We need a part to close each end of an aluminium channel that holds a row of mains modules. The same part should serve left and right.

Datum: middle of the channel's front edge, on its end face. The channel is 45 mm deep and 43.5 high, with 1.5 mm walls and R1.5 outer corners. Its front is open over a height of 36.5 mm, between lips 1.45 mm thick. Its end has screw ports for ST2.9 at y ±18.25, at depths 22.5 and 38. The front pair takes a mounting ear's screws, through steel spacers 4.5 across and 2 long that bear on the channel and must stay with your part. The ear lies flat on your outer face and can be turned round, when it covers the rear pair.

The nearest module's face, 35.9 high and 1.6 thick, ends 1.6 mm inside the channel. Behind it, 2.2 mm from its edge is free within y ±16.3. No finger or wire may find the seam. Dry rooms, self-extinguishing, 40,000 a year.

The spacers carry the ear's clamping load, so the cap only has to cover, locate and insulate. PC-ABS V0, injection moulded, does that in one piece.

The plate is 2 mm thick to match the spacers, which press into holes 0.04 mm under their size. The rear holes take countersunk ST2.9 screws in 6.3 mm sinks, so a turned ear still lies flat.

A tongue 1.4 mm long and 35.9 high fills the front opening up to 0.2 mm from the module. Behind it a 1.2 mm thick lap runs 2 mm further, 1.8 of it under the module's face, so the seam has no straight way in, save for 1.7 mm at its top and bottom, which the 32.5 mm high lap doesn't reach; there the 0.2 mm gap is itself too narrow for a finger or a 1 mm wire. The lap stops 0.4 mm short of whatever stands behind that face.

Two ribs, 39.9 mm over their outer faces, locate the cap between the channel's walls with 0.3 mm of play a side. The outer edge is rounded to 1.2 mm. Top and bottom are symmetrical, so one mould serves both ends.

CAD program (FreeCAD, mm):

```python
"""End cap. Lies on its inner face; x runs back from the front."""

import math

import FreeCAD as App
import Part
from FreeCAD import Vector

HEIGHT = 43.5
DEPTH = 45
BODY_R = 1.5
OPENING = 36.5
WALL = 1.5
PORT_Y = 18.25
EAR_PORT, CAP_PORT, END_HOLE = DEPTH / 2, 38, 3.4  # depth of each pair of screw ports; the ears turn round for a wall or bench
END_SINK = 6.3
CAP_T, CAP_EDGE, CAP_TONGUE = 2, 1.2, 1.4
CAP_RIB_AT = 13
CAP_RIB_L = 8
SPACER_D = 4.5
PRESS = 0.04
SKIN = 1.6
PLAY = 0.2
SLIDE = 0.3
DRAFT = 0.5
RIB = 1.2
LAP = 2
FACE_H = OPENING - 2 * SLIDE
TONGUE_H = HEIGHT - 2 * (WALL + SLIDE)
POCKET_H = FACE_H - 2 * SKIN
LAP_H = POCKET_H - PLAY


def rect_wire(x, z, length, width):
    """Rectangle centred on (x, 0) at height z."""
    x0, x1, y = x - length / 2, x + length / 2, width / 2
    return Part.makePolygon(
        [Vector(x0, -y, z), Vector(x1, -y, z), Vector(x1, y, z), Vector(x0, y, z), Vector(x0, -y, z)]
    )


cap = Part.makeBox(DEPTH, HEIGHT, CAP_T, Vector(0, -HEIGHT / 2, 0))
cap = cap.makeFillet(BODY_R, [e for e in cap.Edges if e.BoundBox.ZLength > CAP_T / 2])
cap = cap.makeFillet(CAP_EDGE, [e for e in cap.Edges if e.BoundBox.ZMin > CAP_T - 0.01])

tongue = Part.makeBox(SKIN, FACE_H, CAP_TONGUE, Vector(0, -FACE_H / 2, -CAP_TONGUE))
ribs = [  # locating ribs
    Part.makeBox(
        CAP_RIB_L,
        RIB,
        CAP_TONGUE,
        Vector(CAP_RIB_AT - CAP_RIB_L / 2, y * (TONGUE_H - RIB) / 2 - RIB / 2, -CAP_TONGUE),
    )
    for y in (-1, 1)
]

# a lap under the first or last module
lap_z = CAP_TONGUE + LAP
spread = 2 * lap_z * math.tan(math.radians(DRAFT))
lap_x = SKIN + RIB / 2
lap = Part.makeLoft(
    [rect_wire(lap_x, -lap_z, RIB, LAP_H), rect_wire(lap_x, 0, RIB + spread, LAP_H + spread)],
    True,
    True,
)

cap = cap.multiFuse([tongue] + ribs + [lap]).removeSplitter()

for y in (-PORT_Y, PORT_Y):
    # seats of the ear's spacers
    cap = cap.cut(Part.makeCylinder((SPACER_D - PRESS) / 2, CAP_T + 2, Vector(EAR_PORT, y, -1)))
    cap = cap.cut(Part.makeCylinder(END_HOLE / 2, CAP_T + 2, Vector(CAP_PORT, y, -1)))
    cap = cap.cut(
        Part.makeCone(END_SINK / 2, 0, END_SINK / 2, Vector(CAP_PORT, y, CAP_T), Vector(0, 0, -1))
    )

result = cap
Part.show(result)
```
